The door of a benchtop cabinet swings up by 100° on two friction hinges and two stays, which hold it at any angle as long as the door without its hinge parts weighs no more than about 1.7 kg; this part is its frame, with a clear pane taped behind it. From the door's centre (x), its front face (y) and the bench (z), the opening to fill runs to trims at x = ±301 and from z = 115 to 730, the hinges' M6 studs stand at x = ±246 and ±282, z = 702, and the stays turn on M4 studs in the door's sides at y = 11.5, z = 600. A handle 380 mm wide covers z = 135 to 155, with M5 screws at x = ±172, z = 145; it is pulled with up to 30 N, which at the end of the swing can put 200 N on one stay's stud. Yearly volume is 300.

Weight rules this frame, because friction alone holds the door. It is cut and folded from 2.3 mm aluminium 5052, about 0.5 kg. In steel its 184 cm³ would weigh 1 kg more, which at 0.3 m from the hinges adds 3 N m, more than the door's friction is meant for.

The stiles are only 17.5 mm wide, to leave a large window. Flanges folded 17 mm back stiffen them and give the stays' studs a place. There 200 N bears on 4 × 2.28 mm of metal, or 22 MPa.

The bottom rail is 30 mm high at its ends and 45 mm in the middle. With the lower edge all the way along, the window would cut into the handle's screw holes. The top rail is 34 mm high, so the hinge studs can be welded to it above the window, with no heads at the front.

The frame clears the trims by 1.5 mm and the fascia below by 2 mm. Its cut edges are broken by 0.3 mm before it is powder coated.

The part in CadQuery (millimetres):

```python
"""Door frame."""

import cadquery as cq

STUD = 4
PLATE = 1.9
DOOR_SKIN = 2.28
EDGE_BREAK = 0.3  # brushed on the sheet's cut edges, but not on its holes
HEIGHT = 730
DOOR_RIGHT = 300 - 0.5
DOOR_BACK = 17
DOOR_BOTTOM = 117
DOOR_WINDOW = [(232, 162), (240, 147), (282, 147), (282, 696)]  # right half
HINGE_BARREL = 16
HINGE_Z = HEIGHT - PLATE - HINGE_BARREL / 2
HANDLE_Z = (135 + 155) / 2
HANDLE_SCREW_PITCH = 344
HANDLE_SCREW_CLEAR = 5.5
PIVOT = (11.5, HINGE_Z - 120)  # both studs are of the small-headed kind, for use near an edge

wide = 2 * DOOR_RIGHT
high = HEIGHT - DOOR_BOTTOM

# The sheet, with a flange folded back at the left and the right
inside = (
    cq.Workplane("XY", origin=(0, DOOR_SKIN, DOOR_BOTTOM))
    .box(wide - 2 * DOOR_SKIN, DOOR_BACK, high, centered=(True, False, False))
    .edges("|Z and <Y")
    .fillet(DOOR_SKIN)
)
frame = (
    cq.Workplane("XY", origin=(0, 0, DOOR_BOTTOM))
    .box(wide, DOOR_BACK, high, centered=(True, False, False))
    .edges("|Z and <Y")
    .fillet(2 * DOOR_SKIN)
    .cut(inside)
)

# Break the ends of the sheet and the free edges of the flanges, on both sides
frame = frame.edges("(|Z and >Y) or (not (|Z or >Y))").chamfer(EDGE_BREAK)

# Window
outline = DOOR_WINDOW + [(-x, z) for x, z in reversed(DOOR_WINDOW)]
window = cq.Sketch().polygon(outline + outline[:1]).vertices().fillet(3)
frame = frame.cut(cq.Workplane("XZ").placeSketch(window).extrude(-DOOR_SKIN))
window_edges = cq.selectors.BoxSelector(
    (-283, -1, 146), (283, DOOR_SKIN + 1, 697), boundingbox=True
) - cq.selectors.ParallelDirSelector(cq.Vector(0, 1, 0))
frame = frame.edges(window_edges).chamfer(EDGE_BREAK)

# Holes come after the edge breaks: clinch parts need them sharp
handle_holes = (
    cq.Workplane("XZ", origin=(0, 0, HANDLE_Z))
    .rarray(HANDLE_SCREW_PITCH, 1, 2, 1)
    .circle(HANDLE_SCREW_CLEAR / 2)
    .extrude(-DOOR_SKIN)
)
pivot_holes = (
    cq.Workplane("YZ")
    .moveTo(*PIVOT)
    .circle(STUD / 2)
    .extrude(DOOR_RIGHT, both=True)
)
frame = frame.cut(handle_holes).cut(pivot_holes)

# The piece about its own origin: the middle of its underside
result = frame.translate((0, -DOOR_BACK / 2, -DOOR_BOTTOM))
```
